A pallet stacker's two support legs stick out from an upright steel wall, and the load rollers push each leg up with about 10 kN, 900 mm from the wall. We want the root of the leg relieved.

Heights are from the leg's top, distances from the wall's face, sideways from the leg's centre line toward the truck's middle.

- Leg: solid steel section, 120 wide and 55 deep, welded to the wall.
- Behind the wall a 15 mm floor plate meets it, 79 to 94 high.
- Free room sideways: 9 to 50 mm.
- Moving parts come down to 69 high at 84 to 109 from the wall, and to 54 high beyond 130.
- The lowered fork carriage stands 208 from the wall.
- Up to 104 high is free at the wall.
- Indoor floor dirt and wet.
- 400 a year.

Without help, the leg's root sees 10 kN x 900 mm = 9 kN m, or 149 MPa on 60,500 mm³, right at the weld to the wall. A triangular plate on top moves the bare leg's worst section 202 mm out, where 7 kN m gives 115 MPa. The highest stress is in the plate's own sloping edge, 28 mm in from its toe: the plate is 20 mm high there, leg and plate together have 52,000 mm³ at that edge, and 7.3 kN m presses it with about 140 MPa. S355 of this thickness yields at 345 MPa, so it holds 2.5 times that.

It is laser-cut from 25 mm S355, like a thick gusset, and welded to wall and leg. Its top meets the wall 94 mm up, level with the top of the floor plate behind, so its push runs into that plate and doesn't bend the wall. From there it slopes to a toe 8 mm high. The slope passes 11 mm under the first moving part, and the toe stops 6 mm short of the carriage.

The inner corner is cut off by 8 mm, to pass over the weld between leg and wall.

The part in CadQuery (millimetres):

```python
"""Leg knee.

y runs from the truck's nose toward the fork tips, z up from the floor: the wall's face is at y = 670, the leg's top at z = 81.
x = 0 is the middle of the plate, which stands 30 mm from the leg's centre line toward the truck's middle.
"""

import cadquery as cq

MAST_WALL_Y = 650
MAST_WALL_T = 20
BAY_FLOOR = 175
LEG_TOP = 81
KNEE_T = 25
KNEE_END = 872
KNEE_TOE = 8

wall = MAST_WALL_Y + MAST_WALL_T
knee = (
    cq.Workplane("YZ")
    .polyline([
        (wall + 8, LEG_TOP),
        (KNEE_END, LEG_TOP),
        (KNEE_END, LEG_TOP + KNEE_TOE),
        (wall, BAY_FLOOR),
        (wall, LEG_TOP + 8),
    ])
    .close()
    .extrude(KNEE_T / 2, both=True)
)

result = knee
```
